- Seals the screw cap under a drone's spray tank, which is taken off often to clean the strainer.
- Datum: the neck's end face. The neck is 35 mm across with a 22 mm hole; a 3.5 mm radius round its outer edge leaves a flat land only 3 mm wide.
- The cap's bore is 35.8 mm. The seal should stay in the cap when it comes off.
- A strainer foot, 20 mm across, passes through the middle.
- The cap is tightened by hand only. The moulded neck may not be quite flat.
- Holds 0.03 bar of pesticide mix at 0 to 40 °C.
- Needed: 1,000 a year, plus spares.

Hand force and an uneven moulded face rule out a hard seal. Closed-cell EPDM sponge, 3 mm thick, gives way by 0.9 mm under a hand-tightened cap. That takes up the neck's unevenness, and 0.03 bar asks for little contact pressure.

The ring is cut from sheet on a steel-rule die, which is cheap at this volume and for spares.

Its outside is 36.2 mm, 0.4 mm more than the cap's bore, so it stays in the cap without glue and can still be pulled out when worn. The bore is 22 mm, like the neck's hole. It covers the whole of the narrow land, stays out of the flow, and leaves 1 mm all round the strainer's foot.

The part in CadQuery (millimetres):

```python
"""Outlet gasket, unsqueezed. z = 0 is its face on the cap, and z points up to the neck, whose end face lies at z = 2.1 when the cap is tight."""

import cadquery as cq

OUTLET_LID_THREAD = 40  # over the neck's ridge
OUTLET_LID_PLAY = 0.4  # a side, for a neck that is moulded 1 per cent large
NECK_RIDGE = 2.5
OUTLET_BORE = 22
GASKET_T = 3

outside = 2 * (OUTLET_LID_THREAD / 2 - NECK_RIDGE + OUTLET_LID_PLAY) + 0.4
bore = OUTLET_BORE

result = cq.Workplane("XY").circle(outside / 2).circle(bore / 2).extrude(GASKET_T)
```
